A robot platform hangs from a slewing drive. This plate joins that drive to everything else, the slung load included. Two a year.

Positions in mm from the plate's centre:

- Slewing drive on top: base 170 across, six M10 threads on a 148 circle, the first on +x.
- Four M8 eye nuts below at (±200, ±285), each pulled down by 0.74 kN.
- Body below: M8 at (±180, ±145); M5 at (±40, ±127) and (±40, ±154). With the arms and all else but the batteries it weighs at most 1.2 kN.
- M5 screws and pillars from above: (±204, ±215), (±60, ±128), (160, ±38), (±187, ±305), (±220, ±272), (220, 12), (-220, -12).
- Corner posts on top: M5 at (±218, ±303). A terminal block on top: M4 at (-130, ±40).
- Battery trays lie flat over the eye and body screws. Each of the two rows of batteries, at y = ±215, weighs 0.15 kN.
- Cable grommets for 36 mm holes: (172, 62), (-172, -62).
- The frame on top is 460 x 630, corners R20.

The slung load should reach the slewing drive in one piece, without a joint on the way. A flat plate of 6061-T6 does that. It is laser-cut to the frame's outline, and the small holes are then drilled, countersunk and tapped.

Bending at the drive's edge sets the thickness. Two eyes pull with 1,472 N at 200 mm from it, a row of batteries with 150 N at 130 mm, and half the body with 600 N at 60 mm. If only a strip 170 mm wide carries, 10 mm gives (1,472 x 200 + 150 x 130 + 600 x 60) / 2,833 = 124 MPa, about half of the 240 MPa at which 6061-T6 yields. Peaks at the holes call for a proof test.

The M8 screws for eyes and body are countersunk from above, so the battery trays lie flat; 10 mm still leaves about 5 mm of straight hole under each head. The corner posts stand on top, so their screws are sunk from below. Screws and pillars from above go into M5 threads in the plate itself, which saves nuts.

The part in build123d (millimetres):

```python
"""Load plate. Takes the slung load from the eye nuts straight to the slewing drive, at half its yield with 300 kg; z = 0 is its top."""

from build123d import *

CLEAR = {2: 2.4, 2.5: 2.9, 3: 3.4, 4: 4.5, 5: 5.5, 6: 6.6, 8: 9, 10: 11}
SINK = 2.24  # ISO 10642 head, in diameters
DECK_X = 460
DECK_Y = 630
RAIL = 20  # slotted profile, 5 mm slots on a 20 mm grid
PLATE_T = 10
RAIL_X, RAIL_Y = (DECK_X - RAIL) / 2, (DECK_Y - RAIL) / 2
LONG_RAIL, SHORT_RAIL = DECK_Y - 2 * RAIL, DECK_X - 2 * RAIL
PANEL_INSET = 11
STUD_OFFSET = 12
LONG_STUDS = [(PANEL_INSET - LONG_RAIL / 2, 1), (0, -1), (LONG_RAIL / 2 - PANEL_INSET, -1)]  # place along the rail, side of the tie screw
SHORT_STUDS = [(PANEL_INSET - SHORT_RAIL / 2, 1), (SHORT_RAIL / 2 - PANEL_INSET, -1)]
CORNER_PORT = 8  # screw port of the corner posts, from their inner corner
COVER_PILLAR = (60, 128)
ISOLATOR_X = 160
ISOLATOR_PILLAR = 38
BATTERY_Y = 215
STRAP_X = 204
WAY_D, DECK_WAY = 36, (172, 62)  # cable ways in the load plate
JUNCTION_X = -130
EYE_X, EYE_Y = 200, 285
SLEW_PCD = 148
SLEW_BOLTS = 6
BODY_X = 400
BODY_Y = 330
POST_R = 40
POST_PORT = 20
POST_X, POST_Y = BODY_X / 2 - POST_R, BODY_Y / 2 - POST_R
RECESS_W = 60
RECESS_L = 60
JAMB_T = 20
JAMB_SCREWS = (-19, 8)
JAMB_X, JAMB_Y = (RECESS_W + JAMB_T) / 2, (RECESS_L - BODY_Y) / 2
DOWN = (Align.CENTER, Align.CENTER, Align.MAX)
FLIP = Rot(180, 0, 0)


def drill(d, depth):
    """A blind hole down from each current location."""
    Cylinder(d / 2, depth, align=DOWN, mode=Mode.SUBTRACT)


def sink(m, depth):
    """A countersunk clearance hole."""
    drill(CLEAR[m], depth)
    Cone(0, SINK * m / 2, SINK * m / 2, align=DOWN, mode=Mode.SUBTRACT)


def circle(pcd, count, z, start=0, down=False):
    """Locations on a bolt circle, looking up or down."""
    return [Rot(0, 0, start + 360 * k / count) * Pos(pcd / 2, 0, z) * (FLIP if down else Pos()) for k in range(count)]


def corners(x, y, z=0, down=False):
    return [Pos(a * x, b * y, z) * (FLIP if down else Pos()) for a in (-1, 1) for b in (-1, 1)]


SLEW_BOLT_PLACES = circle(SLEW_PCD, SLEW_BOLTS, 0, down=True)
SIDES = [(Rot(0, 0, turn) * Pos(0, RAIL_X, 0), "Long", LONG_STUDS) for turn in (-90, 90)] + [(Rot(0, 0, turn) * Pos(0, RAIL_Y, 0), "Short", SHORT_STUDS) for turn in (0, 180)]  # x along, y outward
HALVES = [Pos(), Rot(0, 0, 180)]
TIE_SCREWS = [side * Pos(x + way * STUD_OFFSET, 0, 0) for side, _, studs in SIDES for x, way in studs]
CORNER_SCREWS = corners(DECK_X / 2 - RAIL + CORNER_PORT, DECK_Y / 2 - RAIL + CORNER_PORT, down=True)
POST_SCREWS = corners(POST_X + POST_PORT, POST_Y + POST_PORT)
JAMB_SCREW_PLACES = [half * Pos(x, JAMB_Y + y, 0) for half in HALVES for x in (-JAMB_X, JAMB_X) for y in JAMB_SCREWS]
ISOLATOR_FEET = [Pos(0, y, 0) for y in (-ISOLATOR_PILLAR, ISOLATOR_PILLAR)]
JUNCTION_SCREWS = [Pos(0, y, 0) * FLIP for y in (-40, 40)]


def load_plate_outline():
    with BuildSketch() as outline:
        RectangleRounded(DECK_X, DECK_Y, RAIL)
        with Locations(*[half * Pos(*DECK_WAY) for half in HALVES]):
            Circle(WAY_D / 2, mode=Mode.SUBTRACT)
    return outline.sketch


with BuildPart() as plate:
    extrude(load_plate_outline(), -PLATE_T)
    with Locations(*TIE_SCREWS, *corners(STRAP_X, BATTERY_Y), *corners(*COVER_PILLAR), *[Pos(ISOLATOR_X, 0) * place for place in ISOLATOR_FEET]):
        Hole(2.5)
    with Locations(*corners(EYE_X, EYE_Y), *POST_SCREWS):
        sink(8, PLATE_T)
    with Locations(*JAMB_SCREW_PLACES, *[Pos(0, 0, -PLATE_T) * place for place in CORNER_SCREWS]):
        sink(5, PLATE_T)
    with Locations(*SLEW_BOLT_PLACES):
        Hole(CLEAR[10] / 2)
    with Locations(*[Pos(JUNCTION_X, 0, 0) * place for place in JUNCTION_SCREWS]):
        Hole(CLEAR[4] / 2)

result = plate.part
```
